A ball screw turns inside a hollow rod, and its free end would whip at 3,000 rpm. Please design the piece that steadies it: it sits on a small bearing at the screw's tip and slides in the rod.

Take the bearing's rear face as datum, forward positive. The bearing is 9 mm in outside diameter and 4 mm wide. A retaining clip 7 mm in diameter lies from 4 to 4.6 mm. Behind the bearing, the 10 mm screw body begins at -2 mm. The rod's bore is 12 mm and moves over the piece at up to 0.5 m/s, with a little grease, for 100 mm.

Air in the closed front of the rod must get past. The piece goes on from the front, by hand, once bearing and clip are in place. Quantity: 1,000 a year.

The piece rubs on steel with little grease, and it must open to go over a bearing that is already fitted. Acetal suits both. At 1,000 a year I turn it, outside and groove in one chucking, so that it runs true to the bearing.

The outside is 11.9 mm, 0.1 mm under the rod's bore. Inside, a 9 mm groove 4.2 mm long holds the bearing between two lips of 8.2 mm bore. The lips overlap the bearing by 0.4 mm all round and still clear the 7 mm clip. A 1.5 mm slit lets the ring spring open over the bearing, and then serves as the air passage. The leading lip has a 0.5 mm chamfer to start it.

At 6.6 mm long the ring reaches 1.3 mm behind the bearing when centred, which leaves 0.7 mm to the screw body.

The part in build123d (millimetres):

```python
"""Tip ring. Snaps over the screw's tip bearing and slides inside the rod, which its slit vents.

Z points forward from the ring's rear end, which lies 1.3 mm behind the bearing's rear face when centred.
"""

from build123d import *

TIP_BEARING = (4, 9, 4)
TIP_RING_D, TIP_SEAT_L, TIP_LIP, TIP_LIP_BORE, TIP_LEAD_IN, TIP_SLIT = 11.9, 4.2, 1.2, 8.2, 0.5, 1.5
TIP_RING_L = TIP_SEAT_L + 2 * TIP_LIP
OUTWARD = (Align.MIN, Align.CENTER, Align.MIN)
CENTRE = [(0, 0)]


def prism(sketch, z0, z1, mode=Mode.ADD, plane=Plane.XY):
    extrude(plane.offset(z0) * sketch, z1 - z0, dir=plane.z_dir, mode=mode)


def boss(d, z0, z1, spots=CENTRE, plane=Plane.XY, mode=Mode.ADD):
    with BuildSketch() as circles:
        with Locations(*spots):
            Circle(d / 2)
    prism(circles.sketch, z0, z1, mode, plane)


def hole(d, z0, z1, spots=CENTRE, plane=Plane.XY):
    boss(d, z0, z1, spots, plane, Mode.SUBTRACT)


def ring(d, bore, length):
    with BuildPart() as p:
        boss(d, 0, length)
        hole(bore, 0, length)
    return p.part


with BuildPart() as p:
    add(ring(TIP_RING_D, TIP_LIP_BORE, TIP_RING_L))
    chamfer(p.edges().filter_by(GeomType.CIRCLE).group_by(Axis.Z)[0], TIP_LEAD_IN)
    hole(TIP_BEARING[1], TIP_LIP, TIP_LIP + TIP_SEAT_L)
    Box(TIP_RING_D, TIP_SLIT, TIP_RING_L, align=OUTWARD, mode=Mode.SUBTRACT)

result = p.part
```
